When a winch's load is set down, the slack rope can jump off its last sheave. A swinging arm carries this part, through which the rope leaves.

- Rope: 5 mm, with a woven polyester cover that must not be cut or frayed. It is threaded by its plain end.
- Arm: 11 mm thick at the hole, which is 12 mm across and on the rope's line. The part must stay in it without turning loose.
- Room: the arm swings, with 0.1 mm of play up and down, between a floor and a roof 18 mm apart. The rope's line is midway between them. In part of the swing their corners reach up to 2.4 mm past the arm's outer face, measured along that line.
- A taut rope swings the arm round, so it leaves nearly straight. A slack one may drag over the outer edge at any angle.
- No load beyond the rope's drag; speed up to 0.37 m/s.
- Salt spray and paint mist.
- Needed: two a year.

The rope's cover decides the shape. Both mouths are rounded and polished: 5 mm radius outside, where slack rope drags at an angle, and 2 mm inside, where it arrives straight. The bore is 7 mm, so the 5 mm rope has 1 mm all round and its plain end threads easily.

Stainless 304 has no coating to lose, while rope would soon wear through anodising on soft aluminium. Every surface is round, so the part is turned from bar.

A shank of 12.04 mm is pressed into the 12 mm hole and is as long as the arm is thick, 11 mm. Its wall is 2.5 mm. The head, 18 mm across and 12 mm long, stops against the arm and gives room for the large outer radius. Dragging rope pulls the head sideways, and the long shank takes that without a screw.

A head 18 mm across over its whole length does not swing freely: that is just as much as the room between floor and roof, and it catches on their corners as soon as the arm uses its play. So the 4 mm of the head next to the arm are turned down to 17 mm, which leaves 0.5 mm above and below, or 0.4 mm on one side when the arm uses its play.

Slack rope that doubles back by more than 90 degrees runs over the head's outer rim, where the edges of a 0.3 mm chamfer can fray the cover. The rim is rounded to 0.5 mm instead, and polished with the mouth. So is the edge where the head steps down to 17 mm, as rope that lies back along the head drags over it too.

The model, in CadQuery:

```python
"""Rope nozzle."""

import math

import cadquery as cq

PRESS = 0.02
NOZZLE_D = 12
NOZZLE_IN = 11
NOZZLE_L = 12

HAWSE_BORE, HAWSE_IN_R, HAWSE_OUT_R, SHANK_R = 7, 2, 5, NOZZLE_D / 2 + PRESS
RIM_R, NECK_L = 0.5, 4  # the head's edges, polished like the mouths; its neck swings between floor and roof
NECK_R = HAWSE_BORE / 2 + HAWSE_OUT_R
HEAD_R = NECK_R + RIM_R  # the outer mouth runs straight into the rim
BORE_R = HAWSE_BORE / 2
LEAD_IN = 0.3
C45 = math.sqrt(0.5)

result = (
    cq.Workplane("XZ")
    # inner mouth
    .moveTo(BORE_R, -NOZZLE_IN + HAWSE_IN_R)
    .threePointArc(
        (BORE_R + HAWSE_IN_R * (1 - C45), -NOZZLE_IN + HAWSE_IN_R * (1 - C45)),
        (BORE_R + HAWSE_IN_R, -NOZZLE_IN),
    )
    # shank and neck
    .lineTo(SHANK_R - LEAD_IN, -NOZZLE_IN)
    .lineTo(SHANK_R, -NOZZLE_IN + LEAD_IN)
    .lineTo(SHANK_R, 0)
    .lineTo(NECK_R, 0)
    .lineTo(NECK_R, NECK_L)
    # head
    .threePointArc(
        (NECK_R + RIM_R * C45, NECK_L + RIM_R * (1 - C45)),
        (HEAD_R, NECK_L + RIM_R),
    )
    .lineTo(HEAD_R, NOZZLE_L - RIM_R)
    .threePointArc(
        (NECK_R + RIM_R * C45, NOZZLE_L - RIM_R * (1 - C45)),
        (NECK_R, NOZZLE_L),
    )
    # outer mouth
    .threePointArc(
        (NECK_R - HAWSE_OUT_R * C45, NOZZLE_L - HAWSE_OUT_R * (1 - C45)),
        (BORE_R, NOZZLE_L - HAWSE_OUT_R),
    )
    .close()
    .revolve(360, (0, 0), (0, 1))
)
```
